A fume collector has its filters in a cabinet and its fan in a wider box on top. Your part is the deck between the two.

Datum is the cabinet's middle, x toward the outlet.
- Below: cabinet walls, 3 thick, outside faces at x ±530 and y ±270.
- Above: the fan box from x -530 to 540 and the outlet stack from there to 810, both out to y ±335.
- 6,900 m³/h of clean air rises through the deck.
- The air tank under it, 950 long and centred in x, must lift out upward. On its way its fittings reach y 242.

The box is under 2,500 Pa of suction, and the joints must be tight. The fan's 41 kg hang on the stack's outer wall, which stands on your part. Forty of these a year.

The deck joins two boxes of different size, so it is a flat plate that both are welded to: 1,340 x 670, out to the fan box's and the stack's outside faces. I use 3 mm S235, which welds well to the 3 mm cabinet walls, and cut it by laser.

The tank decides the opening. It is 980 x 500, which leaves 15 at each end of the tank and 8 beside its fittings. The air passes it at 1.92 / 0.49 = 3.9 m/s, so it costs hardly any pressure. The remaining rim reaches 40 in from the cabinet's ends and 20 from its long sides, enough to weld from both sides of the wall. The corners have a radius of 15.

Where the deck overhangs the cabinet by 65, suction bends it with only 3.5 MPa, even without the fan box's help. Under the stack the upright walls carry the fan's weight, and the deck ties their feet together.

CAD program (build123d, mm):

```python
"""Fan floor."""

from build123d import *

CABINET_W = 1060
CABINET_D = 540
CABINET_T = 3
FAN_BOX_D = 670
STACK_X = 810
CUT = Mode.SUBTRACT
CENTRE = ((0, 0),)


def block(xs, ys, zs, mode=Mode.ADD):
    with Locations((min(xs), min(ys), min(zs))):
        Box(*(abs(b - a) for a, b in (xs, ys, zs)), align=Align.MIN, mode=mode)


def slab(sketch, zs, on=Plane.XY, mode=Mode.ADD, taper=0):
    extrude(on.offset(zs[0]) * sketch, amount=abs(zs[1] - zs[0]), dir=on.z_dir * (1 if zs[1] > zs[0] else -1), taper=taper, mode=mode)


def oblong(w, h, radius=0, at=CENTRE):
    with BuildSketch(mode=Mode.PRIVATE) as s:
        with Locations(*at):
            RectangleRounded(w, h, radius) if radius else Rectangle(w, h)
    return s.sketch


with BuildPart() as p:
    block((-CABINET_W / 2, STACK_X), (-FAN_BOX_D / 2, FAN_BOX_D / 2), (0, CABINET_T))
    slab(oblong(CABINET_W - 80, CABINET_D - 40, 15), (0, CABINET_T), mode=CUT)

result = p.part
```
